- Closes a service window in the back of a furniture box that holds a 230 V outlet strip and an amplifier.
- Datum: centre of the window, on the flat outer face of the back panel.
- Window: 140 wide, 170 mm high, corners of 10 mm radius. The panel is 18 mm thick.
- The panel reaches 96.5 mm to each side of the datum and 112 mm below it.
- A mains inlet's flange begins 137 mm above the datum.
- Must open only with a tool, and nothing may reach the live side from its fixings.
- Carries no load beyond knocks. Heated bedroom.
- One a year.

The hatch only has to cover a hole and stay flat, so I rout it from 9 mm plywood in one set-up. It lies on the outside of the panel, which saves a rebate round the window.

At 188 × 200 mm it laps the panel by 24 mm at each side and 15 mm above and below. That leaves room for four countersunk 3 mm screws on a 164 × 170 mm pattern, each 12 mm to the side of the window's edge. A 20 mm screw passes the 9 mm hatch and enters the panel by 11 mm, so its point stays 7 mm short of the mains side.

The corners take the window's 10 mm radius.

CAD program (CadQuery, mm):

```python
"""Hatch. The origin is the centre of its outer face, 9 mm outside the brief's datum; y is up, and z runs into the box."""

import cadquery as cq

HATCH, HATCH_WINDOW, HATCH_HOLES = (188, 200, 9), (140, 170, 10), (164, 170)   # to amplifier and outlet strip
DRILLS = {2.9: (2, 3.2), 3: (2, 3.2), 3.5: (2.4, 3.8), 4: (2.7, 4.3), 4.2: (2.8, 4.5), 5: (3.3, 5.5)}


def countersinks(body, spacing, d):
    return (
        body.faces("<Z")
        .workplane(origin=(0, 0, 0))
        .rect(*spacing, forConstruction=True)
        .vertices()
        .cskHole(DRILLS[d][1], 2 * d, 90)
    )


hatch = (
    cq.Workplane("XY")
    .box(*HATCH, centered=(True, True, False))
    .edges("|Z")
    .fillet(HATCH_WINDOW[2])
)
hatch = countersinks(hatch, HATCH_HOLES, 3)

result = hatch
```
